This is the lower half of a housing round a blade that crosses an upright barrel. Five a year; food contact, hot wash, no grease.

Heights from the ram's axis, plan from the barrel's axis, front negative.

- **Upper half:** 22 mm thick, underside at −12 mm, flat but for a groove 3.6 mm deep that takes the wiper's top, 73 mm bore. Six M4 × 30 screws pass through it at ±45.5 mm and −46, 0, +46 mm. A 2 mm cord must seal the joint.
- **Blade:** 2 mm thick, 74.5 mm wide, top face at −12.2 mm. It enters from the front. Its pointed edge stops at +41 mm in the middle and +33 mm at the sides, and may overrun by 3.4 mm.
- **Wiper:** upright strip 84 × 10 × 2 mm at −56 mm, centred at −13.2 mm.
- **Ledge:** 3 mm plate at −27.5 mm, 62 mm radius, swinging about an axis 77 mm to the right.
- **Tube below:** 76.2 mm outside, O-ring 76 × 2 mm, held by a block with its top at −36 mm.
- **Side plates:** 100 mm apart. A rubber wiper round the ledge lies in the right one, 0.4 mm proud, and this half's side must press it.

Blade and ledge both slide here without grease, so the material is food-grade acetal, milled from block. The blade pocket and the ledge slot are cut from one zero, which fixes the distance between them.

The pocket is 2.4 mm deep and 75 mm wide: 0.2 mm above and below the blade, 0.25 mm at each side. Its rear follows the pointed edge about 8 mm behind it, so an overrun of 3.4 mm does no harm. The ledge slot is 4 mm high with 62.5 mm radius, 0.5 mm of play all round.

This half is 99.8 mm wide. Even pushed against the left side plate, it leaves only 0.2 mm at the right one, so it presses the ledge's wiper by at least 0.2 mm.

The cord lies in a groove 2.5 mm wide and 1.5 mm deep round the pocket, squeezed by a quarter. Its ends meet the wiper, so the seal has no gap in front.

The M4 threads are 9.2 mm deep. The screws use 8 mm, and the core drill still stops 2.9 mm above the ledge slot. Below, a 4.3 mm socket takes the tube. The O-ring groove is open downward, easy to cut, and the block closes it.

The model, in FreeCAD:

```python
"""Lower throat."""

import math
import FreeCAD as App
import Part
from FreeCAD import Vector

PITCH = {3: 0.5, 4: 0.7, 5: 0.8, 6: 1, 8: 1.25, 10: 1.5, 12: 1.75}
LEAD_IN = 0.5
GUIDE_W = 10
GUIDE_UP = -7
BARREL_D = 76.2
BARREL_WALL = 1.6
BARREL_BORE = BARREL_D - 2 * BARREL_WALL
BLOCK_BORE = 76.5
BLADE_T = 2
BLADE_W = 74.5
BLADE_TIP = 41
BLADE_SWEEP = 12
BLADE_PLAY = 0.2
BLADE_CORNER = BLADE_TIP - BLADE_W / 2 * math.tan(math.radians(BLADE_SWEEP))
PARTING = GUIDE_UP - GUIDE_W / 2
BLADE_UP = PARTING - BLADE_PLAY - BLADE_T / 2
THROAT_W = 99.8
THROAT_L = 119
THROAT_LOW = -35.8
RUN_OUT = 8
POCKET_R = 4.5
BLADE_GAP, GAP_W = BLADE_T + 2 * BLADE_PLAY, BLADE_W + 0.5
LOWER_SHOULDER = -31.5
THROAT_SCREWS, THROAT_THREAD = [(s * 45.5, y) for s in (-1, 1) for y in (-46, 0, 46)], 9.2
RING_GROOVE_D = 79.3
RING_GROOVE_W = 2.7
SEAL_X, SEAL_END, SEAL_R, SEAL_W, SEAL_DEPTH = 40.3, 53.5, 8, 2.5, 1.5
WIPER_T = 2
WIPER_Y = -56
WIPER_GROOVE = (87, 9.6)
WIPER_ROOM = (76, 2.7)  # across the blade the groove lets the squeezed lips bulge; its ends hold the wiper against the cord
REST_R = 62
REST_T = 3
REST_UP = -27.5
REST_PLAY = 0.5
PIVOT_X = 77
Z = Vector(0, 0, 1)


def holes(part, points, way, d, depth):
    """Round holes that start at the points and run along way."""
    for p in points:
        part = part.cut(Part.makeCylinder(d / 2, depth, p, way))
    return part


def tapped(part, points, way, d, depth, pitches=3):
    """Blind threads, with the core drilled some pitches deeper."""
    part = holes(part, points, way, d, depth)
    return holes(part, points, way, d - PITCH[d], depth + pitches * PITCH[d])


def upright(shape):
    return [e for e in shape.Edges if e.BoundBox.ZLength > 0.5]


def wiper_slot(length, width):
    x, r = (length - width) / 2, width / 2
    z = BLADE_UP - WIPER_GROOVE[1] / 2
    a, b = Vector(-x, WIPER_Y - r, z), Vector(x, WIPER_Y - r, z)
    c, d = Vector(x, WIPER_Y + r, z), Vector(-x, WIPER_Y + r, z)
    outline = Part.Wire([
        Part.LineSegment(a, b).toShape(),
        Part.Arc(b, Vector(x + r, WIPER_Y, z), c).toShape(),
        Part.LineSegment(c, d).toShape(),
        Part.Arc(d, Vector(-x - r, WIPER_Y, z), a).toShape(),
    ])
    return Part.Face(outline).extrude(Z * WIPER_GROOVE[1])


def blade_pocket():
    """Open to the front; behind the bore it follows the blade's edge."""
    half, start, corner = GAP_W / 2, -THROAT_L / 2 - 2 * POCKET_R, BLADE_CORNER + RUN_OUT
    points = [(-half, start), (half, start), (half, corner), (0, BLADE_TIP + RUN_OUT), (-half, corner), (-half, start)]
    outline = Part.makePolygon([Vector(x, y, PARTING - BLADE_GAP) for x, y in points])
    pocket = Part.Face(outline).extrude(Z * BLADE_GAP)
    return pocket.makeFillet(POCKET_R, upright(pocket))


def seal_block(offset):
    """The area within the seal line, grown by offset, with its far corners rounded."""
    half, end = SEAL_X + offset, SEAL_END + offset
    block = Part.makeBox(2 * half, end - WIPER_Y, SEAL_DEPTH, Vector(-half, WIPER_Y, PARTING - SEAL_DEPTH))
    return block.makeFillet(SEAL_R + offset, [e for e in upright(block) if e.CenterOfMass.y > 0])


def seal_groove():
    """From one end of the blade wiper round the pocket to the other."""
    return seal_block(SEAL_W / 2).cut(seal_block(-SEAL_W / 2))


low = Vector(0, 0, THROAT_LOW)
p = Part.makeBox(THROAT_W, THROAT_L, PARTING - THROAT_LOW, Vector(-THROAT_W / 2, -THROAT_L / 2, THROAT_LOW))
p = holes(p, [low], Z, BARREL_BORE, PARTING - THROAT_LOW)
p = holes(p, [low], Z, BLOCK_BORE, LOWER_SHOULDER - THROAT_LOW)
p = holes(p, [low], Z, RING_GROOVE_D, RING_GROOVE_W)  # the block beneath closes this groove
p = p.cut(Part.makeCone(BLOCK_BORE / 2 + LEAD_IN, BLOCK_BORE / 2, LEAD_IN, low + Z * RING_GROOVE_W))
p = p.cut(blade_pocket())
p = p.cut(wiper_slot(WIPER_GROOVE[0], WIPER_T))
p = p.cut(wiper_slot(*WIPER_ROOM))
p = p.cut(seal_groove())
rest_h = REST_T + 2 * REST_PLAY
p = p.cut(Part.makeCylinder(REST_R + REST_PLAY, rest_h, Vector(PIVOT_X, 0, REST_UP - rest_h / 2)))
p = tapped(p, [Vector(x, y, PARTING) for x, y in THROAT_SCREWS], Z * -1, 4, THROAT_THREAD, pitches=2)

result = p.removeSplitter()
Part.show(result)
```
